Motor shaft, 60,000 a year. Heights are from the flange's front face, plus outward.

From the front:
- Pulley on 14 h6, ending at +30. Key 5 × 5 × 20, middle at +17.5. The pulley needs a stop clear of the pilot, which ends at +3, and a thread to hold or draw it.
- Seal for a 15 mm shaft, from 0 to +3.
- Bearing 15 × 9 from −11.5 to −2.5, inner ring 20.4 outside.
- Laminated core with a balance ring at each end, −41.7 to −15.3, punched bores 16 to 16.055, pressed on.
- Bearing 10 × 8 from −56.3 to −48.3, inner ring 15.1 outside.
- Encoder hub, bore 10.03, over at most 2.4 mm of tail behind that bearing, held by an M3 screw.

Loads: 245 N sideways at the key's middle, 98 N thrust either way, 2.2 N m peak at 3,000 rpm. Damp, dusty air reaches the front end.

The worst bending is at the front bearing: 245 N × 24.5 mm = 6.0 N m, or 18 MPa in 15 mm. Strength is no problem, so I choose C45, which turns well and can be hardened under the seal.

Everything steps down from one 19 mm collar. Balance ring, core and rear bearing go on from the tail; the front bearing goes on from the tip. The collar stops the core on one side and the front bearing on the other.

The core's seat is knurled and its crests ground to 16.08 mm, so even the widest punched bore is 0.025 mm tight. Both journals are ground k5. The seal's track is 14.98 mm, and the front bearing slides over it freely.

The pulley stops on a shoulder at +4, 1 mm past the pilot. Each ground shoulder has a relief 1 mm wide and 0.2 mm deep, so the wheel can run out. The tip is tapped M5 and the tail M3.

CAD program (FreeCAD, mm):

```python
"""Shaft, tip up. z = 0 lies 67.5 behind the flange's front face, so the brief's heights are z - FACE_Z."""

import math
import FreeCAD as App
import Part
from FreeCAD import Vector

COVER_H = 11.2
FACE_Z = 67.5
PILOT_H = 3
PILOT_Z = FACE_Z + PILOT_H
SHAFT_D, SHAFT_OUT = 13.99, 30
PULLEY_Z = PILOT_Z + 1  # a pulley stops on the shaft's shoulder, clear of pilot and seal
TIP_Z = FACE_Z + SHAFT_OUT
KEY_B, KEY_L, KEY_DEPTH, KEY_Z = 5, 20, 3, 85  # DIN 6885 A, on the +Y side
KEYWAY, KEYWAY_L = KEY_B - 0.03, KEY_L + 0.2  # P9
LEAD_IN = 0.4
LAM_T = 0.35
LAMS = 64
STACK = LAMS * LAM_T
STACK_Z = 27.8
STACK_TOP = STACK_Z + STACK
CORE_BORE = 16
BALANCE_T = 2
FRONT_BEARING, FRONT_Z = (15, 32, 9, 20.4), 56  # 6002-2RS C3, its outer ring slides in the housing against a spring washer
REAR_BEARING, REAR_Z = (10, 26, 8, 15.1), COVER_H  # 6000-2RS C3, fixed both ways
WAVE_Z = FRONT_Z + FRONT_BEARING[2]
TRACK_D = FRONT_BEARING[0] - 0.02  # under the seal's lip: the bearing slides over it
JOURNAL_FIT = 0.004  # k5 on 10 and on 15: it takes 1 to 14 microns of the bearings' C3 clearance
KNURL_FIT = 0.08
COLLAR_D, SHOULDER_D, TAIL_Z, RELIEF = 19, 13, 9.2, (1, 0.2)
END_TAP, TAIL_TAP = (5, 10, 13), (3, 7.5, 9.5)  # thread, its depth, drilled depth
PITCH = {1.6: 0.35, 2: 0.4, 2.5: 0.45, 3: 0.5, 5: 0.8}


def lean(height, angle):
    return height * math.tan(math.radians(angle))


def turned(points):
    """Radius and height of a turned shape."""
    outline = [Vector(r, 0, z) for r, z in points]
    face = Part.Face(Part.makePolygon(outline + outline[:1]))
    return face.revolve(Vector(0, 0, 0), Vector(0, 0, 1), 360)


def tapped(tap):
    """A blind thread with its drilled run-out and point, going down from z = 0."""
    d, depth, drilled = tap
    core = (d - PITCH[d]) / 2
    sink = 0.3
    return turned([(0, 0), (d / 2 + sink, 0), (d / 2, -sink), (d / 2, -depth), (core, -depth), (core, -drilled), (0, -drilled - lean(core, 20))])


def shaft_fits():
    """The ground diameters: rear journal, core seat, front journal and shaft end."""
    return REAR_BEARING[0] + JOURNAL_FIT, CORE_BORE + KNURL_FIT, FRONT_BEARING[0] + JOURNAL_FIT, SHAFT_D


def shaft_profile(stock=0):
    """Radius and height from the tail to the tip; stock is left on the ground diameters."""
    rear, knurl, front, end, track = (d / 2 + stock for d in (*shaft_fits(), TRACK_D))
    c, shoulder, seat, collar = LEAD_IN, REAR_Z + REAR_BEARING[2], STACK_Z - BALANCE_T - 1, STACK_TOP + BALANCE_T
    return [(rear - c, TAIL_Z), (rear, TAIL_Z + c), (rear, shoulder), (SHOULDER_D / 2, shoulder), (SHOULDER_D / 2, seat), (knurl - c, seat), (knurl, seat + 1), (knurl, collar),
            (COLLAR_D / 2, collar), (COLLAR_D / 2, FRONT_Z), (front, FRONT_Z), (front, WAVE_Z), (track, WAVE_Z + 1), (track, PULLEY_Z - 0.3), (track - 0.1, PULLEY_Z),
            (end, PULLEY_Z), (end, TIP_Z - 0.5), (end - 0.5, TIP_Z)]


def shaft_reliefs():
    """Floor radius and lower edge of the groove at each ground shoulder."""
    wide, deep = RELIEF
    return [(d / 2 - deep, z) for d, z in zip(shaft_fits(), (REAR_Z + REAR_BEARING[2] - wide, STACK_TOP + BALANCE_T - wide, FRONT_Z, PULLEY_Z))]


def keyway():
    """The round-ended slot, from its floor outwards along +Y."""
    r, y = KEYWAY / 2, SHAFT_D / 2 - KEY_DEPTH
    low, high = KEY_Z - KEYWAY_L / 2 + r, KEY_Z + KEYWAY_L / 2 - r
    a, b, c, d = Vector(-r, y, low), Vector(r, y, low), Vector(r, y, high), Vector(-r, y, high)
    outline = Part.Wire([
        Part.Arc(a, Vector(0, y, low - r), b).toShape(),
        Part.LineSegment(b, c).toShape(),
        Part.Arc(c, Vector(0, y, high + r), d).toShape(),
        Part.LineSegment(d, a).toShape(),
    ])
    return Part.Face(outline).extrude(Vector(0, KEY_B, 0))


# the straight knurl under the core is drawn plain, at its ground crests
shaft = turned([(0, TAIL_Z), *shaft_profile(), (0, TIP_Z)])
for r, z in shaft_reliefs():
    shaft = shaft.cut(turned([(r, z), (COLLAR_D, z), (COLLAR_D, z + RELIEF[0]), (r, z + RELIEF[0])]))
shaft = shaft.cut(keyway())
shaft = shaft.cut(tapped(END_TAP).translated(Vector(0, 0, TIP_Z)))
tail_hole = tapped(TAIL_TAP).rotated(Vector(0, 0, 0), Vector(1, 0, 0), 180)
shaft = shaft.cut(tail_hole.translated(Vector(0, 0, TAIL_Z)))

result = shaft.removeSplitter()
Part.show(result)
```
